Each side wall of an incubator chamber at up to 60 °C, in a room at 20 °C, needs insulation on its outside, and one piece should serve left and right, 1,200 a year. With y from the cabinet's front and z from its underside, the wall runs from y = 6 to 626 and z = 30 to 506, where the ceiling's insulation begins; the back wall's insulation ends level with the side wall and reaches y = 646, and a panel stands at y = 657. A door stay swings 22.5 mm out from the wall, and its nut and screw end come within 15.5 mm of it in the area up to y = 66 and z = 153; a 4 mm cable runs along the left wall at z = 45, and silicone tubes of 17.5 and 14.5 mm pass through the right one at y = 153, z = 166 and y = 151, z = 131.

The stay allows 22.5 mm, so I use 20 mm foam and keep 2.5 mm clear of it. At an assumed 0.04 W/mK, 0.27 m² and 40 K, about 0.04 x 0.27 x 40 / 0.02 = 22 W pass through a side.

The slab runs back to y = 646 and so covers the end of the back wall's insulation. It reaches from z = 55, above the cable, to z = 505, just under the ceiling's slab.

The stay's nut and screw end would cut 4.5 mm into the foam. The lower front corner is therefore left out up to y = 70 and z = 160. I cut it away through the full thickness, since a pocket would need a second operation and the piece lost is only 40 x 105 mm.

Holes of 18 and 15 mm pass the tubes with 0.25 mm all round. The left piece has them too, without use, which keeps it to one part. A flat outline like this is laser-cut from sheet.

CAD program (build123d, mm):

```python
"""Side foam."""

from build123d import *

LINER = 1
PORTS = [(153, 166, 17), (151, 131, 14)]  # y, z, diameter
CEILING = 505
WALL = 625
FOAM = 20
FOAM_FROM = 55
CUT = Mode.SUBTRACT


def across(axis, at):
    """A sketch plane square to an axis: X gives (y, z), Y gives (x, z), Z gives (x, y)."""
    return {"X": Plane.YZ.offset(at), "Y": Plane.XZ.offset(-at), "Z": Plane.XY.offset(at)}[axis]


def prism(sketch, axis, span, mode=Mode.ADD):
    faces = [across(axis, span[0]) * f for f in sketch.faces()]
    extrude(faces, span[1] - span[0], dir=[int(axis == a) for a in "XYZ"], mode=mode)


def block(xs, ys, zs, mode=Mode.ADD):
    with Locations(tuple(sum(v) / 2 for v in (xs, ys, zs))):
        Box(*(abs(b - a) for a, b in (xs, ys, zs)), mode=mode)


def rounds(d, points, axis, span, mode=Mode.ADD):
    with BuildSketch(mode=Mode.PRIVATE) as s, Locations(*points):
        Circle(d / 2)
    prism(s.sketch, axis, span, mode)


def holes(d, points, axis, span=(-1000, 1000)):
    rounds(d, points, axis, span, CUT)


with BuildPart() as p:
    block((-FOAM / 2, FOAM / 2), (30, WALL + LINER + FOAM), (FOAM_FROM, CEILING))
    block((-FOAM, FOAM), (0, 70), (0, 160), CUT)  # room for the nut of the door's stop pin
    for y, z, d in PORTS:
        holes(d + 1, [(y, z)], "X")

result = p.part
```
